The right boom of a 100 kg drone carries two lift rotors and the tail. All places are from its front end. Clamps bored to 50.1 mm hold it to the wing at 896 and 1,018 mm, each keyed from below by a 4 mm pin. The rotors stand at 47 and 1,759 mm, lean 5° outward, and lift 245 N each in hover and 466 N at peak. Pins at 77 and 1,729 mm set their lean. In hover a rotor's axis may tilt by no more than 1.5°. Power leads enter from above through 20 mm holes at 930, 958 and 986 mm, where a liner backs the wall, and leave at 132 and 1,674 mm. The tail plugs into the rear end and is held from below by M5 screws at 2,197 and 2,233 mm. It works outdoors; 60 a year.

The clamps fix the outside at 50 mm, so the wall is the main choice. The front rotor stands 849 mm ahead of its clamp. With a 1.5 mm wall the axis tilts by 245 × 849² / (2 × 71,000 × 67,300) = 0.018 rad, or 1.1°. A 1 mm wall gives 1.54° and fails. Strength is no problem: peak thrust gives 142 MPa, and 7075-T6 yields near 500.

Stock tube is sawn to 2,257 mm, drilled and anodised against weather. It weighs about 1.45 kg.

The holes for the rotors' pins and leads are drilled 5° outward from the top, so each mount finds its lean when its pin drops in. The 20 mm lead holes near the rotors sit only 85 mm from them, where bending is low. The three at the wing lie between the clamps, over the liner. The holes for the clamps' pins and the tail's screws are on the underside.

The model, in CadQuery:

```python
"""Boom right."""

import math
import cadquery as cq

WING_X = 1025
BOOM_SEATS = ((209, 43), (331, 29))
DUCT_XS = (243, 271, 299)
BOOM_D = 50
BOOM_WALL = 1.5
BOOM_XS = (338, 2595)
ROTOR_XS = (385, 2097)
CANT = 5
ESC_DUCT_X = 85
LOCK_XS = (2535, 2571)
BOOM_HOLE_D = 20
LOCK_PIN_D = 4
MOUNT_PIN_X = 30


def sin(a):
    return math.sin(math.radians(a))


def cos(a):
    return math.cos(math.radians(a))


def radial(x, angle, d, depth=9):
    """A hole in a boom, which lies along z with x up; x is the aircraft's, and the angle turns from the top toward the right wing."""
    at = ((BOOM_D / 2 + 1) * cos(angle), -(BOOM_D / 2 + 1) * sin(angle), x - BOOM_XS[0])
    way = (-cos(angle), sin(angle), 0)
    return cq.Workplane(cq.Plane(origin=at, xDir=(0, 0, 1), normal=way)).circle(d / 2).extrude(depth)


SADDLE_XS = [WING_X + x for x, _ in BOOM_SEATS]
ROOT_BORES = [radial(WING_X + x, 0, BOOM_HOLE_D) for x in DUCT_XS] + [radial(x, 180, LOCK_PIN_D) for x in SADDLE_XS]


def boom_bores(hand):
    """The holes for the lift units' pins and leads lean outward with the motors."""
    units = [
        radial(x + way * reach, hand * CANT, d)
        for x, way in zip(ROTOR_XS, (1, -1))
        for reach, d in ((MOUNT_PIN_X, LOCK_PIN_D + 0.1), (ESC_DUCT_X, BOOM_HOLE_D))
    ]
    return ROOT_BORES + units + [radial(x, 180, 5.3, 6) for x in LOCK_XS]


hand = 1
d = BOOM_D
wall = BOOM_WALL
length = BOOM_XS[1] - BOOM_XS[0]
bores = boom_bores(hand)

tube = cq.Workplane("XY").circle(d / 2).circle(d / 2 - wall).extrude(length)
for bore in bores:
    tube = tube.cut(bore)

result = tube
```
